Stacked 36 mm high, this sheet forms the iron of a ten-pole servo motor's stator, with twelve coils. Dimensions in millimetres from the motor's axis.
- Housing: aluminium bore 63, +0.004/-0.015. The stack is held by shrinking alone, against 4 Nm. At 110 °C the housing's growth takes back 0.05 of the fit.
- Rotor: 39.5 across; a bearing of 40 must also pass through.
- Coils: one round each tooth, 50 turns of wire 0.58 over the enamel, laid by a needle through the slot's mouth over a liner 0.2 thick.
- End insulators: four pegs of 1.4 at radius 29.3, behind the teeth at 15°, 165°, 225° and 315°.
- Field: 333 Hz at 4,000 rpm.
- 1.44 million sheets a year.

At 333 Hz solid iron would overheat, so the stack is 72 sheets of 0.5 mm M400-50A. A volume of 1.44 million a year justifies a progressive die.

The outside is 63.1 mm. With ±0.042 on the sheet, the loosest pair is still 0.054 mm tight cold, barely more than heat takes back, so its grip must be tested hot. The bore of 40.5 mm passes the bearing and leaves 0.5 mm round the rotor.

Teeth are 4.5 mm wide. The yoke carries half a tooth's flux each way, so it needs 2.25 mm; behind a slot its thinnest place, in the middle, has 2.36. The rest goes to copper. The slot's mouth is 2 mm wide, for the needle. Slot corners have R0.5, which spares the punch and the liner. Peg holes are 1.6 mm, so the insulator's scatter does not matter, and they lie behind teeth, where the yoke is deepest. Even so, each leaves only 1.88 mm between hole and slot for half the tooth's flux, 16% short of 2.25. With 1.6 T in the tooth, the iron there reaches 1.9 T. That neck is under 1 mm long and takes some 15 A of magnetising, against about 320 A for the 0.5 mm of air round the rotor at 0.8 T, so the holes can stay.

The part in build123d (millimetres):

```python
"""Stator lamination."""

import math
from build123d import *

teeth = 12
sheet_t = 0.5
tooth_pitch = 360 / teeth
stator_d, stator_bore, shrink_fit = 63, 40.5, 0.1  # the housing at 110 C takes 0.05 of it back
tooth_w, tip_r, yoke_y, slot_mouth, slot_corner = 4.5, 21.4, 28.2, 2, 0.5
peg_r = 29.3
peg_hole = 1.6
peg_angles = (15, 165, 225, 315)


def tan(degrees):
    return math.tan(math.radians(degrees))


def polar(r, degrees):
    return (r * math.cos(math.radians(degrees)), r * math.sin(math.radians(degrees)))


peg_at = [polar(peg_r, a) for a in peg_angles]


def in_slot(x, y):
    """A point x beside a tooth's middle and y along it, as it lies from the middle of the slot."""
    c, s = polar(1, tooth_pitch / 2)
    return (y * s - x * c, x * s + y * c)


def mirrored(points):
    """A half outline and its mirror image about Y."""
    return [*points, *((-x, y) for x, y in points[::-1] if x)]


def slot_wall(inset):
    """A slot's corners at the tooth's tip and at the yoke, and the middle of its floor."""
    c, flank, tip = polar(1, tooth_pitch / 2)[0], tooth_w / 2 + inset, tip_r + inset
    return [(tip * tan(tooth_pitch / 2) - flank / c, tip), in_slot(flank, yoke_y - inset), (0, (yoke_y - inset) / c)]


slot_outline = mirrored([(slot_mouth / 2, stator_bore / 2 - 0.8), (slot_mouth / 2, tip_r), *slot_wall(0)])

with BuildPart() as lamination:
    with BuildSketch(mode=Mode.PRIVATE) as slot:
        Polygon(*slot_outline, align=None)
        fillet([slot.vertices().sort_by_distance(corner)[0] for corner in slot_outline[2:-2]], slot_corner)
    with BuildSketch():
        Circle(stator_d / 2 + shrink_fit / 2)
        Circle(stator_bore / 2, mode=Mode.SUBTRACT)
        with PolarLocations(0, teeth):
            add(slot.sketch, mode=Mode.SUBTRACT)
        with Locations(*peg_at):
            Circle(peg_hole / 2, mode=Mode.SUBTRACT)
    extrude(amount=sheet_t)

result = lamination.part
```
